- One of four equal spokes that carry the finger guard on the room side of an exhaust fan.
- Datum: the fan's axis; the spoke runs radially.
- Outer end: held by an M4 screw at 84 mm radius, under a 10 mm washer head, on a flat seat of 7 mm radius round the screw.
- Rings: eight hoops of 1.6 mm stainless wire, with mean radii from 10.5 to 68.25 mm in steps of 8.25 mm. They lie across the room side of the spokes and are joined at each crossing.
- Centre: a 12 mm test finger must not pass inside the smallest hoop, where the spokes are the only other barrier.
- Seen and wiped daily, in steam and grease. Little air may be blocked.
- 240,000 a year.

A bent wire can be spoke and screw eye in one, with no separate lug. The leg is a hairpin of 1.6 mm stainless 304, off a wire former and polished after welding. Equal wire sizes also make the resistance welds at the crossings even.

The two runs are 6 mm apart on centres, which leaves 4.4 mm between them for the M4 screw. The 10 mm head covers both wires. The loop ends a little beyond the screw, so the leg can shift about 2 mm inward or 1 mm outward to suit the holes.

The open ends run on past the smallest hoop to 4.5 mm from the axis. Four such pairs leave a central opening of about 10 mm, too small for the finger. The cut ends are chamfered 0.3 mm, since a hand can touch them.

The model, in FreeCAD:

```python
"""Guard leg."""

import FreeCAD as App
import Part
from FreeCAD import Vector

WIRE = 1.6
LEG_START, LEG_END, LEG_BEND, LEG_CHAMFER = 4.5, 86, 3, 0.3  # the legs run on inside the innermost ring, to keep a 12 mm finger out

straights = [
    Part.makeCylinder(WIRE / 2, LEG_END - LEG_START, Vector(LEG_START, y, 0), Vector(1, 0, 0))
    for y in (-LEG_BEND, LEG_BEND)
]

section = Part.Face(Part.Wire(Part.makeCircle(WIRE / 2, Vector(LEG_END, -LEG_BEND, 0), Vector(1, 0, 0))))
bend = section.revolve(Vector(LEG_END, 0, 0), Vector(0, 0, 1), 180)

leg = bend.multiFuse(straights)
ends = [e for e in leg.Edges if abs(e.CenterOfMass.x - LEG_START) < 1e-4]
leg = leg.makeChamfer(LEG_CHAMFER, ends)

result = leg
Part.show(result)
```
